- Job: carries a servo motor's torque to the large wheel that turns a welding robot on its base.
- Datum: the motor's mounting face, distances along its shaft.
- Shaft: 14 mm diameter, 26 mm long, with a 5 mm wide key from 6 to 24 mm that stands 2 mm above the shaft.
- Mating wheel: module 2, 85 teeth, 20° pressure angle, teeth from 12 to 24 mm, axis 112 mm away.
- Room: a 63 mm bore round the shaft. The motor is drawn out through it with this part in place.
- Torque up to 9.9 N·m in both directions, about 4,050 rpm, in grease.
- The works can't grind or lap tooth flanks.
- 1,500 a year.

A 112 mm centre distance at module 2 asks for 112 teeth in all, so this gear has 27. Its tips are 58 mm across and pass the 63 mm bore with 2.5 mm to spare all round.

The peak tooth force is 9.9 / 0.027 = 370 N, which is light. Wear at 4,050 rpm matters more, so the gear is turned and hobbed from 16MnCr5 and case-hardened. No flank can be corrected afterwards; each tooth is therefore cut 0.1 mm thin, to leave room for quench movement and for the position of the bores.

The teeth are 14 mm wide and overlap the wheel by 1 mm at each end, so small axial errors don't narrow the contact. A hub of 30 mm diameter reaches to 1 mm from the motor's face. It has room for a radial M5 set screw over the key, which holds the pinion along the shaft.

CAD program (CadQuery, mm):

```python
"""J1 pinion, on the motor that turns the robot on its base. Z lies along the shaft: the motor's face is at Z = 340, and the shaft points down from it, to Z = 314."""

import math
import cadquery as cq

BACKLASH = 0.05  # of the module, off each gear: room for the bores' positions and for what the quench moves
MODULE, TEETH = 2, 27
LOW, HIGH = 315, 329
BORE, KEY = 14, 5
KEY_RISE = 2  # DIN 6885, above the shaft
HUB_D, HUB_END = 30, 339
SET_SCREW_D, SET_SCREW_LEVEL = 5, 332.5


def polar(radius, angle):
    return radius * math.cos(math.radians(angle)), radius * math.sin(math.radians(angle))


def teeth_of(module, teeth, level):
    """The outline of a spur gear with 20 degree involute teeth, a tooth on +X."""
    pitch, pressure = module * teeth / 2, math.radians(20)
    base, root, tip = pitch * math.cos(pressure), pitch - 1.25 * module, pitch + module

    def half(radius):
        roll = math.acos(min(base / radius, 1))
        return math.degrees((math.pi / 2 - BACKLASH) / teeth + math.tan(pressure) - pressure - math.tan(roll) + roll)

    step = 360 / teeth
    outline = cq.Workplane("XY", origin=(0, 0, level)).moveTo(*polar(root, -half(root)))
    for k in range(teeth):
        middle = k * step
        outline = (
            outline.lineTo(*polar(base, middle - half(base)))
            .threePointArc(polar(pitch, middle - half(pitch)), polar(tip, middle - half(tip)))
            .lineTo(*polar(tip, middle + half(tip)))
            .threePointArc(polar(pitch, middle + half(pitch)), polar(base, middle + half(base)))
            .lineTo(*polar(root, middle + half(root)))
            .lineTo(*polar(root, middle + step - half(root)))
        )
    return outline.close()


hub = cq.Workplane("XY", origin=(0, 0, HIGH)).circle(HUB_D / 2).extrude(HUB_END - HIGH)

keyway_top = BORE / 2 + KEY_RISE + 0.2
keyway = cq.Workplane("XY", origin=(0, 0, LOW - 1)).box(
    keyway_top, KEY, HIGH - LOW + 21, centered=(False, True, False)
)

set_screw = (
    cq.Workplane("YZ", origin=(BORE / 2, 0, SET_SCREW_LEVEL))
    .circle(SET_SCREW_D / 2)
    .extrude((HUB_D - BORE) / 2)
)

result = (
    teeth_of(MODULE, TEETH, LOW)
    .extrude(HIGH - LOW)
    .union(hub)
    .faces(">Z")
    .workplane(origin=(0, 0, HUB_END))
    .hole(BORE)
    .faces(">Z")
    .edges(cq.selectors.RadiusNthSelector(0))
    .chamfer(0.3)
    .cut(keyway)
    .cut(set_screw)
)
```
